- One of two long feet that keep a floor-standing arm therapy machine from tipping when a patient leans on it.
- Datum: the point where its centre line meets the outer face of the base beam. The beam is 40 mm high, with its underside 60 mm above the floor. The centre line runs level, at 45° to that face.
- A flat plate lies under both beam and outrigger. It holds the outrigger with M6 screws 150 and 220 mm out, 20 mm to each side of the centre line.
- An M8 levelling foot, 44 mm across, stands 1,120 mm out, 20 mm off the centre line on the side of the acute angle.
- Load: 400 N upward at that foot.
- Dry treatment room; 20 a year.

The plate needs a flush underside and two rows of screws 40 mm apart. An 80 × 40 T-slot profile laid flat gives both: it is as high as the beam, and its two lower slots take the nuts wherever they are wanted, so nothing is drilled.

At the outer screws the foot's load makes 400 N × 0.90 m = 360 N·m. On a section modulus of about 9.4 cm³ that is 38 MPa, low for 6063-T6. A single 40 × 40 profile has about half the modulus and only one row of slots.

One end is mitred at 45° so that it lies flat against the beam. The centre line is 1,150 mm long, which leaves 30 mm beyond the middle of the levelling foot, 8 mm more than its radius. Two saw cuts make the piece, and it is clear anodised.

CAD program (CadQuery, mm):

```python
"""Outrigger. The origin is the datum; z runs out along the centre line, x runs level toward the side of the acute angle, and y is vertical."""

from math import radians, tan
import cadquery as cq

opening, lip, width, depth, floor, core = 8.2, 3.3, 20, 8.2, 12.3, 6.8
BAR = 40  # side of one square cell of the profile
OUTRIGGER = 1150
SPLAY = 45

half = BAR / 2
length = OUTRIGGER + 2 * BAR
root, web = width / 2 - (floor - depth), half - width / 2 - BAR / 20
base = cq.Workplane("XY", origin=(0, 0, -2 * BAR))

# A T-slot profile of two square cells, side by side
outrigger = base.rect(2 * BAR, BAR).extrude(length).edges("|Z").fillet(BAR / 20)

# T-slots in the outer sides
side = [
    (root, half - floor),
    (width / 2, half - depth),
    (width / 2, half - lip),
    (opening / 2, half - lip),
    (opening / 2, half),
]
groove = base.polyline(side + [(-x, y) for x, y in side[::-1]]).close().extrude(length)
for x, turn in ((-half, 0), (-half, 90), (-half, 180), (half, 0), (half, 180), (half, 270)):
    outrigger = outrigger.cut(groove.rotate((0, 0, 0), (0, 0, 1), turn).translate((x, 0, 0)))

# Closed void between the cells
upper = [
    (-floor, root),
    (-web, root + floor - web),
    (-web, half - lip),
    (web, half - lip),
    (web, root + floor - web),
    (floor, root),
]
void = base.polyline(upper + [(x, -y) for x, y in upper[::-1]]).close().extrude(length)

# Core holes and corner hollows
cores = base.pushPoints([(-half, 0), (half, 0)]).circle(core / 2).extrude(length)
corners = base.rarray(2 * BAR - 10, BAR - 10, 2, 2).rect(6, 6).extrude(length).edges("|Z").fillet(1)
outrigger = outrigger.cut(void).cut(cores).cut(corners)

# Mitre through the datum
reach = 3 * BAR
rise = reach * tan(radians(SPLAY))
mitre = (
    cq.Workplane("XZ")
    .polyline([(-reach, -rise), (reach, -rise), (reach, rise)])
    .close()
    .extrude(BAR, both=True)
)

result = outrigger.cut(mitre)
```
